We need the plate that ties a robot arm's foot to the cell's table, 1,500 a year. Zero is the foot's centre on the plate's top, with y toward the cable.

The plate drops into a recess 9.5 mm deep and 346 wide. Its sides run straight from y = −98.5 to 45 and end in a half circle of 173 radius about (0, 45); the front corners are rounded 3. Six M8 threads in the recess lie on a 140 circle, at 25, 90, 155, 205, 270 and 335° from x.

The foot is a flat disc 172 across. Its four M8 bolts lie on a 148 circle, at 45° to the axes, and reach 8.4 below the plate's top. Two 6 mm pins locate it at (±73.32, 10). The arm tilts it with up to 207 N·m. Sleeves brush over the plate all day.

The foot covers all six table threads, so their screws must lie flush: 18.5 mm countersinks take the M8 heads. The rest is a flat outline, which suits laser cutting in S235.

Before its coat, at 345 mm wide, the plate has 0.5 mm free on each side, and at 9.53 mm thick it ends 0.03 above the table. The foot's bolts get 8.4 mm of steel thread, a full diameter. That is ample: the two far bolts stand 138 mm from the foot's opposite rim, so 207 N·m pulls each with 750 N.

A laser edge is too rough to locate pins. Threads, pin holes and countersinks are therefore drilled in one jig. The pin holes are then reamed to 5.98 mm, so that the pins stay pressed in the plate when the foot is lifted off. Both edges are chamfered 0.5 mm for the sleeves, and the plate is powder coated with its fits masked.

The model, in CadQuery:

```python
"""Adapter plate. Here z = 0 is its underside; the brief's zero, on its top, lies at z = 9.53."""

import math
import cadquery as cq

DOWEL_PRESS = 0.02

# let into the table top
PLATE_T = 9.53
PLATE_WIDE = 345
PLATE_FRONT = 98
PLATE_CENTRE = 45
PLATE_EDGE = 0.5
PLATE_HOLE = 9
PLATE_SINK = 18.5
PLATE_HOLE_R = 70
PLATE_HOLE_ANGLES = (25, 90, 155, 205, 270, 335)

FOOT_PIN_D = 6  # a round dowel, and a diamond pin with a g6 head

FOOT_BOLT_R = 74
FOOT_DOWEL_SPACING = 146.64
FOOT_DOWEL_OFF = 10


def polar(r, degrees):
    return r * math.cos(math.radians(degrees)), r * math.sin(math.radians(degrees))


def circle_of(r, angles):
    return [polar(r, a) for a in angles]


FOOT_BOLTS = circle_of(FOOT_BOLT_R, range(45, 360, 90))
FOOT_DOWELS = [(side * FOOT_DOWEL_SPACING / 2, FOOT_DOWEL_OFF) for side in (1, -1)]


def plate_outline():
    half = PLATE_WIDE / 2
    return (
        cq.Workplane("XY")
        .moveTo(-half, PLATE_CENTRE)
        .lineTo(-half, -PLATE_FRONT)
        .lineTo(half, -PLATE_FRONT)
        .lineTo(half, PLATE_CENTRE)
        .threePointArc((0, PLATE_CENTRE + half), (-half, PLATE_CENTRE))
        .close()
    )


plate = (
    plate_outline()
    .extrude(PLATE_T)
    .edges("|Z")
    .edges("<Y")
    .fillet(3)
    .faces("|Z")
    .edges()
    .chamfer(PLATE_EDGE)
)

plate = (
    plate.faces(">Z")
    .workplane(origin=(0, 0, 0))
    .pushPoints(FOOT_BOLTS)
    .hole(8)
    .pushPoints(FOOT_DOWELS)
    .hole(FOOT_PIN_D - DOWEL_PRESS)
    .pushPoints(circle_of(PLATE_HOLE_R, PLATE_HOLE_ANGLES))  # for the table's M8 screws, ISO 10642
    .cskHole(PLATE_HOLE, PLATE_SINK, 90)
)

result = plate
```
